On the rear end of each of a servo motor's twelve stator teeth, a piece must keep the coil off the steel, hold the coil's two ends upright and locate the circuit board that joins them; 240,000 are needed a year. With x outward from the shaft axis along the tooth, y across and z from the core's end face, the tooth is 10 mm wide from x = 38.1 to 52.5, the core has a 2.5 mm hole at x = 55.3, the coil has nine turns of 1.47 mm wire at 1.55 mm pitch in its first layer, its ends rise at (53.3, -6.0) and (53.3, 10.6), and the board, 1.6 mm thick with a 2.1 mm hole at (53.8, 2.3), lies at z = 11.2. A film liner, 0.25 mm thick, covers the core's steel on both sides of the tooth and stands 2.9 mm out of the core. In assembly a housing pin passes at a radius of 57.7 mm and the next tooth's dovetail at y = 12.7; the winding runs at about 110 °C on 220 V, and wire and core need 3 mm of surface between them.

Heat, voltage and many small features point to an injection moulding in flame-retardant, glass-filled PBT.

- The base is 3 mm thick, and the liner laps 2.9 mm of it. Over the liner's 0.25 mm edge and down behind it, the surface from wire to core is 3.15 mm; the base alone would not give it.
- Two guide walls stand 14.0 mm apart, just enough for nine turns at 1.55 mm.
- The nose over the tooth has 1.8 mm corners, so the wire bends round it without a sharp edge. It is hollow underneath, with a 1.4 mm skin, to avoid sinks.
- The back wall is 3 mm thick, because it carries two slots. They taper from 1.5 mm at the top to 1.35 mm at the foot, so the 1.47 mm wire enters easily and is pinched below.
- A 2 mm peg on top goes through the board's hole.
- A tapered peg underneath, 2.5 mm long, sits in the core's hole. The mould's gate is on its tip, where the vestige touches nothing.
- The back ends at a radius of 57.3 mm, 0.4 mm clear of the housing pin, and the sides at 12.4 mm from the middle, 0.3 mm clear of the dovetail.

The model, in CadQuery:

```python
"""Terminal insulator. For the rear end. Two slots in its back wall pinch the coil's ends and hold them upright, and a peg locates the connection ring."""

from math import sqrt
import cadquery as cq

stator_seat_r = 59
shrink_fit = 0.1  # on the diameter
stator_r = stator_seat_r + shrink_fit / 2
tooth_half, yoke_x, shoe_x, shoe_tip = 5, 52.5, 38.1, (36.2, 8.4)
peg_x = 55.3
peg_hole = 2.5
peg_long = 2.5
liner_thick = 0.25
insulator_base, insulator_high, insulator_wall, nose_corner = 3, 11.2, 1.4, 1.8  # the base and the liner on it give 3 of creepage to the core
inner_guide_half, outer_guide_half, insulator_back_r = 8.5, 12.4, 57.3  # the next tooth's dovetail slides past the side, and the housing pin past the back
terminal_x, terminal_wall, wire_slot = 53.3, 3, (1.35, 1.5)  # the slot's width at its foot and at its top
wire = 1.47
wire_pitch = 1.55
winding = (range(9), range(7, 0, -1), range(7), range(5, 0, -1))  # places along the tooth in each layer, from the yoke: 28 turns
ring_thick = 1.6
ring_outer_r = 56.5
ring_peg_x = 53.8
ring_peg_d = 2
ring_peg_high = 2.7
potting_inner_r = 36.2

nose_half = tooth_half + liner_thick
guide_inner, guide_outer = shoe_x + liner_thick - 0.05, yoke_x - liner_thick + 0.05
turns = [(layer, place) for layer, places in enumerate(winding) for place in places]


def wire_run(layer, place, side):
    """Where a straight run of the wire lies, on one side of the tooth or the other."""
    return (yoke_x - liner_thick - wire / 2 - place * wire_pitch, side * (nose_half + wire / 2 + layer * wire_pitch))


first_run, last_run = wire_run(*turns[0], 1), wire_run(*turns[-1], -1)
terminals = [(terminal_x, run[1]) for run in (first_run, last_run)]
ring_peg_at = (ring_peg_x, (first_run[1] + last_run[1]) / 2)


def turned_over(place):
    """A place on the tooth, as the insulator at the rear end has it."""
    return (place[0], -place[1])


def insulator_body(back_wall):
    half = [
        (shoe_tip[0] - 3, shoe_tip[1] - 0.8),
        shoe_tip,
        (shoe_x, tooth_half),
        (yoke_x, tooth_half),
        (yoke_x, outer_guide_half),
        (stator_r, outer_guide_half),
    ]
    base = (
        cq.Workplane("XY")
        .polyline([*[(x, -y) for x, y in half], *reversed(half)])
        .close()
        .extrude(insulator_base)
        .edges("|Z")
        .filter(lambda e: abs(e.Center().x - shoe_tip[0]) < 0.01)
        .fillet(0.4)
        .edges("|Z")
        .filter(lambda e: abs(abs(e.Center().y) - tooth_half) < 0.01)
        .fillet(0.5)
    )
    ring = cq.Workplane("XY").circle(insulator_back_r).circle(potting_inner_r + 0.3).extrude(insulator_base)

    top = insulator_base + nose_corner
    flat_half = nose_half - nose_corner
    diagonal = nose_corner * sqrt(0.5)
    nose = (
        cq.Workplane("YZ", origin=(guide_inner - 0.5, 0, 0))
        .moveTo(nose_half, insulator_base)
        .threePointArc((flat_half + diagonal, insulator_base + diagonal), (flat_half, top))
        .lineTo(-flat_half, top)
        .threePointArc((-flat_half - diagonal, insulator_base + diagonal), (-nose_half, insulator_base))
        .close()
        .extrude(guide_outer - guide_inner + 1)
    )

    guide_sketch = (
        cq.Sketch()
        .push([(guide_inner - insulator_wall / 2, 0)])
        .rect(insulator_wall, 2 * inner_guide_half)
        .reset()
        .push([(guide_outer + back_wall / 2, 0)])
        .rect(back_wall, 2 * outer_guide_half)
        .reset()
        .circle(ring_outer_r - 0.1, mode="i")
    )
    guides = (
        cq.Workplane("XY", origin=(0, 0, insulator_base))
        .placeSketch(guide_sketch)
        .extrude(insulator_high - insulator_base, taper=0.7)
    )
    return base.intersect(ring).union(nose).union(guides)


def make_insulator(back_wall=insulator_wall):
    pocket_sketch = (
        cq.Sketch()
        .rect(guide_outer - guide_inner - 1, 2 * (tooth_half - insulator_wall))
        .vertices()
        .fillet(1)
    )
    pocket = (
        cq.Workplane("XY", origin=((guide_inner + guide_outer) / 2, 0, 0))
        .placeSketch(pocket_sketch)
        .extrude(insulator_base + nose_corner - insulator_wall, taper=2)
    )
    # the peg's tip carries the gate, whose vestige stands free in the core's hole
    peg = cq.Solid.makeCone(peg_hole / 2 - 0.25, peg_hole / 2 - 0.04, peg_long, pnt=cq.Vector(peg_x, 0, -peg_long))
    return insulator_body(back_wall).cut(pocket).union(cq.Workplane(obj=peg))


def ring_peg():
    return (
        cq.Workplane("XZ")
        .polyline([(0, 0), (ring_peg_d / 2, 0), (ring_peg_d / 2 - 0.03, ring_thick + 0.4), (ring_peg_d / 2 - 0.4, ring_peg_high), (0, ring_peg_high)])
        .close()
        .revolve(360, (0, 0), (0, 1))
    )


insulator = make_insulator(terminal_wall)
for terminal in terminals:
    x, y = turned_over(terminal)
    foot, top = wire_slot
    slot = (
        cq.Workplane("XY", origin=(x - terminal_wall / 2, y, insulator_base))
        .slot2D(terminal_wall + foot, foot)
        .workplane(offset=insulator_high - insulator_base)
        .slot2D(terminal_wall + top, top)
        .loft(ruled=True)
    )
    insulator = insulator.cut(slot)

result = insulator.union(ring_peg().translate((*turned_over(ring_peg_at), insulator_high)))
```
